This is the floor plate of a palletizing robot with a turning column. Sizes are from the plate's centre.

- Stands on a concrete floor, held by M20 floor anchors, on no more than 800 x 800 mm.
- Carries a steel drum, Ø570 outside with an 8 mm wall, concentric on top.
- Eight upright ribs, 10 mm thick, stand in pairs 50 mm either side of each diagonal, and run from the drum to 431 mm out.
- The turning drive goes in from below once the drum is on. It needs a clear circle of Ø494.
- Loads: 7.3 kN of weight, 4.5 kN m of tilt in any direction in work, and up to about 10 kN m of twist when the arm runs into its end stop.
- People walk past it. Indoor hall, dusty.
- 120 a year.

The plate has to spread tilt into the floor and leave a way in for the drive. I make it 720 mm square in 20 mm S235, laser cut, because it is a flat outline with holes and gets welded to the drum.

The bore is Ø510. That clears the drive by 8 mm all round and still leaves a 22 mm ledge inside the drum's wall.

Twelve Ø22 holes take the anchors, four along each side, at 322 and 120 mm from the centre lines. The corner ones lie just beyond the ribs' ends. If one row of four took all the tilt, each anchor would see 4,500 / 0.644 / 4 = 1,750 N. The end stop's twist adds up to 2.6 kN of shear. Both are small for M20.

The corners are rounded to 15 mm and the upper rim is broken by 0.5 mm, as shoes and hands meet it.

The part in CadQuery (millimetres):

```python
"""Base plate."""

import cadquery as cq

EDGE_BREAK = 0.5  # chamfer of the cut edges that a hand meets


def both(half, middle=0):
    return middle - half, middle + half


BASE_W, BASE_T, BASE_CORNER = 720, 20, 15
BASE_BORE = 510  # the turning drive goes in from below
ANCHOR_HOLE = 22
ANCHOR_EDGE = 38
ANCHOR_SIDE = 120
ANCHOR_OUT = BASE_W / 2 - ANCHOR_EDGE
ANCHORS = [(x, y) for x in (*both(ANCHOR_OUT), *both(ANCHOR_SIDE)) for y in (*both(ANCHOR_OUT), *both(ANCHOR_SIDE)) if ANCHOR_OUT in (abs(x), abs(y))]


def make_base_plate():
    return (
        cq.Workplane("XY")
        .box(BASE_W, BASE_W, BASE_T, centered=(True, True, False))
        .edges("|Z")
        .fillet(BASE_CORNER)
        .faces(">Z")
        .edges()
        .chamfer(EDGE_BREAK)
        .faces(">Z")
        .workplane()
        .hole(BASE_BORE)
        .pushPoints(ANCHORS)
        .hole(ANCHOR_HOLE)
    )


result = make_base_plate()
```
